- Carries one lid magazine of a training station, from behind the conveyor lane that it feeds.
- Datum: the deck's top face, on the stand's own axis.
- Below: a T-slot in the deck, 8.2 mm wide under a 2.1 mm lip, with a 16.5 mm cavity. A key can reach up through the deck at this point.
- Above: the underside of the magazine's bed, at 139 mm. The bed's floor is 8 mm thick and open from above. It is 56 mm wide and ends 15 mm behind the axis.
- The hole that drops the lids is 120 mm in front of the axis.
- Load: the magazine, 1.5 kg. If a lid jams between shuttle and pallet, the feed pulls with 40 N along the bed, 147 mm above the deck.
- Dry room. 15 a year.

The stand has to hold a bed at a fixed height and resist a jammed lid. That jam sets the load: 40 N × 147 mm = 5.9 N m at the deck.

I saw it from 30 × 30 mm slotted profile, 139 mm long. Its section modulus is about 2,490 mm³, so the stress is 2.4 MPa. The width also suits the bed, which ends 15 mm behind the axis: the stand finishes flush with it.

The profile's 6.8 mm core is ready for an M8 thread, so I tap both ends 23 mm deep and need no brackets. The lower screw's head slides in the deck slot and is tightened through the deck. The upper screw comes down through the bed's floor. Tipping about the stand's edge, 15 mm from the axis, pulls the lower screw with about 5,900/15 = 390 N, which is little for M8.

The model, in FreeCAD:

```python
"""Lid stand."""

import FreeCAD as App
import Part
from FreeCAD import Vector

UP = Vector(0, 0, 1)
SLOT_8 = (8.2, 2.1, 16.5, 5, 8.5, 9)
CAGE = 30
CAGE_CORE = 6.8
CORE_TAP = 23
DECK_Z = 820
MAG_Z = 959


def slotted(width, height, slot, faces):
    """A rectangle with T-slots at the given places on its bottom, right, top and left face."""
    opening, lip, cavity, wall, floor, depth = slot
    half = [(opening / 2, 0), (opening / 2, lip), (cavity / 2, lip), (cavity / 2, wall), (floor / 2, depth)]
    points, edge = [], 1
    for (cos, sin), places, (long, out) in zip(((1, 0), (0, 1), (-1, 0), (0, -1)), faces, ((width, height), (height, width)) * 2):
        side = [(edge - long / 2, 0)]
        for place in places:
            side += [(place - u, v) for u, v in half] + [(place + u, v) for u, v in half[::-1]]
        points += [Vector(u * cos - (v - out / 2) * sin, u * sin + (v - out / 2) * cos, 0) for u, v in side + [(long / 2 - edge, 0)]]
    return points


def extrusion(outline, core, length):
    profile = Part.Face(Part.makePolygon(outline + outline[:1]))
    return profile.extrude(UP * length).cut(Part.makeCylinder(core / 2, length))


outline = slotted(CAGE, CAGE, SLOT_8, [[0]] * 4)
thread = 8
length = MAG_Z - DECK_Z

part = extrusion(outline, CAGE_CORE, length)
for z in (0, length - CORE_TAP):
    part = part.cut(Part.makeCylinder(thread / 2, CORE_TAP, Vector(0, 0, z)))

result = part.removeSplitter()
Part.show(result)
```
